This lever turns with a robot's shoulder reducer and pushes the rod that moves the forearm. Take the reducer's axis as datum and the rod's pin as 0°, anticlockwise seen from the rod's side. The reducer's face is 200 mm across, with six M16 screws on a 150 mm circle from 30°, reaching 18 mm into the lever, and 12 mm dowels at 0° and 180°. The pin stands at 210 mm, with a 30 mm pilot and six M8 screws on 56 mm. The rod pulls 33 kN, 58 mm off the lever's face and as little as 35° from its line. Polyurethane buffers strike with 30 kN at 163 mm radius, through 12 mm welded pads whose faces lie on the 14° and 179° lines. An 8 mm zeroing pin enters at 160 mm, 188°. The next link runs 22 mm from the reducer's face. 300 a year.

The rod pulls beside the lever, not in its plane, so the plate is bent flatwise. The part of the pull along the lever is 33 × cos 35° = 27 kN, acting 68 mm from the plate's middle. On the narrowest free section, 93 mm wide and 20 mm thick, that gives about 296 MPa, and with the twist about 370 at the surface. 22 mm would touch the next link, so it is 20 mm. S355 this thick yields at 345 MPa, so the peak load would take it 7% over. The plate is therefore S690QL: its 690 MPa is 1.9 times the peak stress.

- **Outline:** a 256 mm disc covers the reducer's face and tapers to a 42 mm radius round the pin. A lug on one side and a notch on the other give each buffer pad a square edge.
- **Process:** laser-cut plate needs no tooling. The pads are welded on with preheat and low-hydrogen filler, as S690QL can crack beside a cold weld. The pin's seat and the dowel holes are machined after the pads are welded.
- **Dowels:** one sits in a round hole and centres the lever. The other sits in a slot that points at it and only fixes the angle.
- **Threads:** M16 and M8 go right through.

The part in CadQuery (millimetres):

```python
"""Crank."""

import math
import cadquery as cq

LEAD = 0.5  # lead-in chamfer of seats, spigots and shaft ends
SLIP = 0.02  # added to the width of a dowel's slot, so that the dowel slides in by hand
SLOT_ROOM = 1  # a dowel's slot is that much longer than wide, toward the dowel or pilot that centres the piece
CRANK = 210
GAUGE = 8
DROOP_RANGE = (-15, 100)
OVERRUN = 1
CRANK_STOP_ANGLE = 234
STOP_MITRE = 24
LUG_TIP = 183
CRANK_PAD = (45, 48, 12)
GAUGE_R = 160
GAUGE_DROOP = 98
RV_OUT_PCD = 150
RV_OUT_SCREWS = 6
RV_DOWEL = 12
CRANK_R, CRANK_TIP, CRANK_T = 128, 42, 20  # S690QL plate: S355 would yield at the peak load, and thicker plate would touch the next link
CRANK_PIN_PCD = 56
CRANK_PIN_SCREWS = 6
CRANK_PIN_PILOT = 30


def polar(radius, angle):
    return radius * math.cos(math.radians(angle)), radius * math.sin(math.radians(angle))


def ring(count, pcd, first=0):
    """Evenly spaced places on a bolt circle."""
    return [polar(pcd / 2, first + 360 * k / count) for k in range(count)]


def belt(*wheels):
    """The outline of a belt laid anticlockwise round wheels (x, y, radius); radius 0 is a sharp corner."""
    runs = []
    for (x0, y0, r0), (x1, y1, r1) in zip(wheels, wheels[1:] + wheels[:1]):
        way = math.atan2(y1 - y0, x1 - x0) + math.asin((r0 - r1) / math.hypot(x1 - x0, y1 - y0))
        out_x, out_y = math.sin(way), -math.cos(way)
        runs.append(((x0 + out_x * r0, y0 + out_y * r0), (x1 + out_x * r1, y1 + out_y * r1)))
    outline = cq.Workplane("XY").moveTo(*runs[0][0])
    for (_, end), (onward, _) in zip(runs, runs[1:] + runs[:1]):
        outline = outline.lineTo(*end)
        if math.dist(end, onward) > 1e-6:
            outline = outline.tangentArcPoint(onward, relative=False)
    return outline.close()


RV_OUT_RING = ring(RV_OUT_SCREWS, RV_OUT_PCD, 30)
RV_DOWELS = ring(2, RV_OUT_PCD)


def stop_lug(stop, angle, pad=0):
    """The lug that meets that stop's lower buffer, with a pad that thick, when its link stands at that angle above forward."""
    return (
        belt((LUG_TIP - 3, 3, 3), (LUG_TIP - 10, 16, 8), (60, 62, 0), (60, 0, 0))
        .extrude(CRANK_T)
        .translate((0, pad, 0))
        .rotate((0, 0, 0), (0, 0, 1), stop + STOP_MITRE - angle)
    )


CRANK_LUG = 180 - DROOP_RANGE[1] - OVERRUN
CRANK_NOTCH = 180 - DROOP_RANGE[0] + OVERRUN
CRANK_GAUGE = polar(GAUGE_R, 90 + GAUGE_DROOP)
CRANK_PIN_RING = [(CRANK + x, y) for x, y in ring(CRANK_PIN_SCREWS, CRANK_PIN_PCD, 30)]

# the pad in this notch meets the other buffer when the forearm is raised
notch = (
    cq.Workplane("XY")
    .box(2 * CRANK, CRANK, CRANK_T, centered=False)
    .translate((0, -CRANK_PAD[2], 0))
    .rotate((0, 0, 0), (0, 0, 1), CRANK_STOP_ANGLE - STOP_MITRE - CRANK_NOTCH)
)

crank = (
    belt((0, 0, CRANK_R), (CRANK, 0, CRANK_TIP))
    .extrude(CRANK_T)
    .cut(notch)
    .union(cq.Workplane("XY").circle(CRANK_R).extrude(CRANK_T))
    .union(stop_lug(CRANK_STOP_ANGLE, CRANK_LUG, CRANK_PAD[2]))
)
crank = (
    crank.edges("|Z")
    .filter(lambda e: abs(math.hypot(e.Center().x, e.Center().y) - CRANK_R) < 0.01 and abs(e.Center().x) > CRANK_R / 2)
    .fillet(8)
)

slot_width = RV_DOWEL + SLIP
lead_width = slot_width + 2 * LEAD

crank = (
    crank.faces(">Z").workplane(origin=(0, 0, 0))
    .pushPoints([CRANK_GAUGE]).cskHole(GAUGE, GAUGE + 2 * LEAD, 90)
    .pushPoints([(CRANK, 0)]).cskHole(CRANK_PIN_PILOT, CRANK_PIN_PILOT + 2 * LEAD, 90)
    .pushPoints(RV_DOWELS[:1]).cskHole(RV_DOWEL, RV_DOWEL + 2 * LEAD, 90)
    # a milled slot with its lead-in: the dowel in it only clocks the piece
    .pushPoints(RV_DOWELS[1:]).slot2D(slot_width + SLOT_ROOM, slot_width).cutThruAll()
    .pushPoints(RV_DOWELS[1:]).slot2D(lead_width + SLOT_ROOM, lead_width).cutBlind(-LEAD, taper=45)
    .pushPoints(RV_OUT_RING).hole(16)  # tapped
    .pushPoints(CRANK_PIN_RING).hole(8)  # tapped
)

result = crank
```
